Behind a robot servo's control board we need a cover that also carries a free-turning disc, in line with the output shaft.

Measure depth d rearward from the joint with the housing, x from the output axis, in millimetres.
- Housing 40×20, corners R2, centred x=10; rebate 1 deep, 0.525 inside the outline. Its end wall at x=-10 has a notch 4.6 wide.
- M2 screws at x=-7.6 and 27.6, y=±7.6; heads Ø3.4, 1.4 high, seated at d=6.8.
- Board 37×17 with cut corners, underside d=6.2; screw heads below it reach d=7.5. An insulating film 0.2 thick, with a Ø3 hole round the M2.5 screw's tip, is stuck to the cover's floor under it.
- Two sockets at x=5, one facing each long side, 9.9 wide, d=0.3 to 5.2.
- Disc bearing 5×8×2.5, d=9.6 to 12.1, inner ring's face to Ø5.8. A cap and M2.5 screw clamp that ring; the screw's tip reaches inward to d=7.7.
- The disc turns beyond d=9.2.

Radial load 21 N. Yearly need: 3,000.

The disc leaves room for a cover 9 mm deep. I mill it from aluminium 6061-T6 with the disc's post in one piece, so no joint lies between post and case.

The floor is 1 mm thick, which leaves 0.5 mm under the board's screw heads: 0.2 mm for the insulating film and 0.3 mm of air. The side walls are 1.1 mm. Corner recesses 2.2 mm deep sink the case screws' heads. Ledges under the board's corners wall these recesses off from the bay.

The post is 4.99 mm across, a sliding fit in the bearing. A 5.8 mm collar, 0.6 mm high, touches the inner ring only and holds the bearing off the cover. The post ends 0.2 mm short of the ring's outer face, so the cap clamps the ring and not the post. Post and floor together give the screw about 3.7 mm of thread.

The windows are 10.5 mm wide, 0.3 mm more than a socket at each side. A 0.8 mm lip centres the cover and stops at the housing's notch.

CAD program (CadQuery, mm):

```python
"""Rear cover. z = 0 is its rear face and z runs toward the housing, so the brief's d is 9 - z."""

import cadquery as cq

CASE_L, CASE_W, CASE_R = 40, 20, 2
CASE_X = 10  # middle of the case, from the output axis
REAR_H = 9
EDGE = 0.3  # chamfer on outer edges and lead-ins
BREAK = 0.15  # chamfer on small edges
SCREW_INSET = 2.4  # case screws, from the side and end faces
SCREW_HOLE = 2.2  # clears M2
LIP_INSET, LIP_H = 0.55, 0.8  # pilot lip, in the housing's rebate
CASE_SCREWS = [(CASE_X + i * (CASE_L / 2 - SCREW_INSET), j * (CASE_W / 2 - SCREW_INSET)) for i in (-1, 1) for j in (-1, 1)]
MR85_BORE, MR85_INNER = 5, 5.8  # idler
SLIP = 0.01
POST_H, COLLAR_H = 2.9, 0.6  # the post ends short of the inner ring, which the cap clamps
RECESS, RECESS_H, RECESS_R = 4.5, 2.2, 2.1  # corner recesses for the screw heads
BAY_INSET, BAY_CORNER, BAY_R = 1.1, 5.5, 3.2  # room for the board
FLOOR_T = 1
LEDGE_CORNER, LEDGE_Z = 6.7, 2.6  # ledges under the board's corners wall the bay off from the screw recesses
WINDOW_W, WINDOW_Z = 10.5, 3.6  # for a bus socket
NOTCH_W = 4.6
WALL = 1
PILLAR_H = 5.2
M2_5_D = 2.5
BOARD_T = 1
BUS_X = 5
SHELL_Z = REAR_H
BOARD_TOP = SHELL_Z - PILLAR_H
BOARD_Z = BOARD_TOP - BOARD_T
BASE = (True, True, False)


def case_block(z, height, inset=0):
    return (
        cq.Workplane("XY", origin=(CASE_X, 0, z))
        .rect(CASE_L - 2 * inset, CASE_W - 2 * inset)
        .extrude(height)
        .edges("|Z")
        .fillet(CASE_R - inset)
    )


def bay(z, corner=BAY_CORNER):
    """The room for the board, its corners cut off to pass the case screws."""
    return (
        cq.Workplane("XY", origin=(CASE_X, 0, z))
        .rect(CASE_L - 2 * BAY_INSET, CASE_W - 2 * BAY_INSET)
        .extrude(REAR_H)
        .edges("|Z")
        .chamfer(corner)
        .edges("|Z")
        .fillet(BAY_R)
    )


corner_recesses = (
    cq.Workplane("XY", origin=(CASE_X, 0, 0))
    .rarray(CASE_L, CASE_W, 2, 2)
    .rect(2 * RECESS, 2 * RECESS)
    .extrude(RECESS_H)
    .edges("|Z")
    .fillet(RECESS_R)
)
lip = case_block(REAR_H, LIP_H, LIP_INSET).faces(">Z").edges().chamfer(BREAK)

cover = case_block(0, REAR_H).cut(corner_recesses).faces("<Z").edges().chamfer(EDGE)
cover = cover.union(lip).cut(bay(LEDGE_Z)).cut(bay(FLOOR_T, LEDGE_CORNER))

# socket windows
cover = cover.cut(cq.Workplane("XY", origin=(BUS_X, 0, WINDOW_Z)).box(WINDOW_W, CASE_W, REAR_H, centered=BASE))

# the lip stops at the housing's notch
cover = cover.cut(
    cq.Workplane("XY", origin=(CASE_X - CASE_L / 2, 0, REAR_H)).box(4 * WALL, NOTCH_W, LIP_H, centered=BASE)
)

collar = cq.Workplane("XY").circle(MR85_INNER / 2).extrude(-COLLAR_H)
post = cq.Workplane("XY").circle((MR85_BORE - SLIP) / 2).extrude(-POST_H).faces("<Z").edges().chamfer(BREAK)
cover = (
    cover.union(collar)
    .union(post)
    .faces("<Z")
    .workplane(origin=(0, 0, -POST_H))
    .cskHole(M2_5_D, M2_5_D + 2 * BREAK, 90, depth=POST_H + BOARD_Z)
)

cover = cover.cut(cq.Workplane("XY").pushPoints(CASE_SCREWS).circle(SCREW_HOLE / 2).extrude(REAR_H + LIP_H))

result = cover
```
